- Rear housing of an air gripper: holds a sprung push rod and mounts the gripper. 1,000 a year, coolant mist.
- Datum: rear end z = 0. Angles seen from the front.
- Gripper body: face at z = 22, 55 across; 36 H8 mouth, free for 2.5; M3 threads 7.5 deep on a 45 circle at 10°, 130°, 250°; 3 mm pin, 3.5 proud, at radius 22.5, 180°.
- Adapter: face at z = 12.5; recess 34 across and 11 deep, then 31 H7. Holes on a 45 circle: M5 at 90°, 210°, 330°, which M4 screws from the front must also pass; 3 mm pin at 270°.
- Switches 20 long go in sideways at 70° and 110°, radius 23; the body's window gives only z = 22 to 34.
- Inside: spring 12.5 across; 15 flange that stops forwards at z = 20.5; 5.94 rod; 19.8 cap, z = 2.5 to 4.5, on a 20 mm DIN 472 ring.

The housing sits between two centred neighbours, so both its fits are turned on one axis from 6061: a 35.9 spigot for the body and a pilot for the adapter. The pilot is turned to 30.97, so that it still enters 31 H7 after hard anodising.

The flange fills z = 12.5 to 22. Its 9.5 mm gives the M5 threads their length. Two notches through it extend the switch windows to 21.5 mm, enough for a 20 mm switch. The M3 heads sink 3.5 into the rear of the flange, below the adapter's face.

A 33 boss fits the adapter's recess. Inside it a 16 bore clears the spring and the moving flange, and a 3.5 mm wall at the front is the forward stop, with a 6.5 hole for the rod. The cap's seat is 20 across and 4.8 deep, so the spring holds the cap on its ring.

The body's pin enters a radial slot; only the spigot centres.

The part in FreeCAD (millimetres):

```python
"""Pusher housing."""

import math
import FreeCAD as App
import Part
from FreeCAD import Vector

EDGE = 0.3  # broken edges
LEAD = 0.5  # lead-in of seats and pilots
SEAM = 0.4  # chamfer to each side of a joint in the stack
SEAT = 0.1  # play of anodised spigots and rods; the coats take up half of it
FLOAT = 0.3  # end play of the cap behind its retaining ring; the spring holds it back on the ring
M5 = (5, 0.8)
SINK = 0.2  # chamfer at the mouth of a hole
JAWS, JAW_ANGLE = 3, 270
BODY_D = 55
HOUSING_H = 22
BOLT_R = 22.5
MOUNT_ANGLE = 90
BOLT_CLEAR, BOLT_BORE = 3.4, 6  # for ISO 4762 M3
HOUSING_BOLT_ANGLE = 10
HOUSING_BOLT_SEAT = 3.5
PIN_D = 3
PIN_HOLE_H = 6
HOUSING_PIN_ANGLE = 180
PIN_SLOT_W, PIN_SLOT_L, PIN_SLOT_H = 3.04, 4, 4  # radial, in the body's neighbours: the spigot alone centres them
ADAPTER_PIN_ANGLE = JAW_ANGLE  # 3 H7 hole in the mounting face
CAP_RING = (36, 1.5, 38, 1.6, 5.4, 3.5, 2.5, 7)
PUSHER_RING = (20, 1, 21, 1.1, 4.2, 2.3, 2, 5)
ROD_CLEAR = 6.5
MOUTH_D = CAP_RING[0]  # the gripper body's mouth, which takes the spigot
PORT_SPREAD, OPEN_PORT_Z, CLOSE_PORT_Z = 20, 9, 29
OPEN_PASSAGE_RISE = 1.2  # of an air passage in the gripper body, off its port's centre
PORTS = [(JAW_ANGLE + PORT_SPREAD, OPEN_PORT_Z, OPEN_PASSAGE_RISE), (JAW_ANGLE - PORT_SPREAD, CLOSE_PORT_Z, 0)]  # ISO 16030 M5
SWITCH_ANGLES = [angle - 180 for angle, *_ in PORTS]
SWITCH_R = 23
SWITCH_NOTCH = 5
PILOT_D, PILOT_H, BOSS_D, FLANGE_Z = 31, 2, 33, 12.5
PILOT_UNDER = 0.03  # the pilot is turned under, and is 31 h9 once anodised, for an adapter's H7 bore
HOUSING_SPIGOT_H = 2
PUSHER_SEAT_D, PUSHER_RING_Z = PUSHER_RING[0], 1.5
PUSHER_RING_GROOVE = (PUSHER_RING[2], PUSHER_RING_Z, PUSHER_RING[3])
SPRING_CAP_T = 2
SPRING_CAP_Z = PUSHER_RING_Z + PUSHER_RING[1]
SPRING_Z = SPRING_CAP_Z + SPRING_CAP_T
SPRING_L = 14
SPRING_BORE = 16
HOLDER_FLANGE = 2
HOLDER_TOP = SPRING_Z + SPRING_L + HOLDER_FLANGE
HOUSING_SKIN = [(PILOT_D - PILOT_UNDER, 0, EDGE), (PILOT_D - PILOT_UNDER, PILOT_H), (BOSS_D, PILOT_H, LEAD), (BOSS_D, FLANGE_Z), (BODY_D, FLANGE_Z, EDGE), (BODY_D, HOUSING_H, SEAM),
                (MOUTH_D - SEAT, HOUSING_H), (MOUTH_D - SEAT, HOUSING_H + HOUSING_SPIGOT_H, LEAD)]
HOUSING_BORE = [(PUSHER_SEAT_D, 0, EDGE), (PUSHER_SEAT_D, SPRING_Z + FLOAT), (SPRING_BORE, SPRING_Z + FLOAT, EDGE), (SPRING_BORE, HOLDER_TOP),
                (ROD_CLEAR, HOLDER_TOP), (ROD_CLEAR, HOUSING_H + HOUSING_SPIGOT_H, EDGE)]


def polar(radius, angle, z=0):
    return Vector(radius * math.cos(math.radians(angle)), radius * math.sin(math.radians(angle)), z)


def half_section(skin, bore):
    """The face that a turned piece is revolved from, with its corners chamfered."""
    corners = [*skin, *reversed(bore)]
    places = [Vector(corner[0] / 2, 0, corner[1]) for corner in corners]
    points = []
    for i, corner in enumerate(corners):
        if len(corner) == 3:
            for neighbour in (places[i - 1], places[(i + 1) % len(places)]):
                points.append(places[i] + (neighbour - places[i]).normalize() * corner[2])
        else:
            points.append(places[i])
    return Part.Face(Part.makePolygon(points + [points[0]]))


def radial_slot(start, end, width, angle, z, height):
    """The room of a slot whose end arcs are centred at the radii start and end."""
    r = width / 2
    a, b = Vector(start, -r, z), Vector(end, -r, z)
    c, d = Vector(end, r, z), Vector(start, r, z)
    wire = Part.Wire([
        Part.LineSegment(a, b).toShape(),
        Part.Arc(b, Vector(end + r, 0, z), c).toShape(),
        Part.LineSegment(c, d).toShape(),
        Part.Arc(d, Vector(start - r, 0, z), a).toShape(),
    ])
    slot = Part.Face(wire).extrude(Vector(0, 0, height))
    return slot.rotated(Vector(0, 0, 0), Vector(0, 0, 1), angle)


housing = half_section(HOUSING_SKIN, HOUSING_BORE).revolve(Vector(0, 0, 0), Vector(0, 0, 1), 360)

floor_d, groove_z, groove_w = PUSHER_RING_GROOVE
housing = housing.cut(Part.makeCylinder(floor_d / 2, groove_w, Vector(0, 0, groove_z)))

flange_t = HOUSING_H - FLANGE_Z
for i in range(JAWS):
    # mounting threads
    place = polar(BOLT_R, MOUNT_ANGLE + i * 360 / JAWS, FLANGE_Z)
    housing = housing.cut(Part.makeCylinder(M5[0] / 2, flange_t, place))
    housing = housing.cut(Part.makeCone(M5[0] / 2 + SINK, M5[0] / 2, SINK, place))

    place = polar(BOLT_R, HOUSING_BOLT_ANGLE + i * 360 / JAWS, FLANGE_Z)
    housing = housing.cut(Part.makeCylinder(BOLT_CLEAR / 2, flange_t, place))
    housing = housing.cut(Part.makeCylinder(BOLT_BORE / 2, HOUSING_BOLT_SEAT, place))

place = polar(BOLT_R, ADAPTER_PIN_ANGLE, FLANGE_Z)
housing = housing.cut(Part.makeCylinder(PIN_D / 2, PIN_HOLE_H, place))
housing = housing.cut(Part.makeCone(PIN_D / 2 + SINK, PIN_D / 2, SINK, place))

# slot for a clocking pin, with its chamfer
reach = (PIN_SLOT_L - PIN_SLOT_W) / 2
housing = housing.cut(radial_slot(BOLT_R - reach, BOLT_R + reach, PIN_SLOT_W, HOUSING_PIN_ANGLE, HOUSING_H - PIN_SLOT_H, PIN_SLOT_H))
slot_centre = polar(BOLT_R, HOUSING_PIN_ANGLE, HOUSING_H)
mouth = [e for e in housing.Edges
         if e.BoundBox.ZLength < 0.01 and abs(e.CenterOfMass.z - HOUSING_H) < 0.01
         and e.CenterOfMass.distanceToPoint(slot_centre) < PIN_SLOT_L]
housing = housing.makeChamfer(SINK, mouth)

# notches through which the switches go in
for angle in SWITCH_ANGLES:
    housing = housing.cut(radial_slot(SWITCH_R, SWITCH_R + 2 * SWITCH_NOTCH, SWITCH_NOTCH, angle, 0, HOUSING_H))

result = housing
Part.show(result)
```
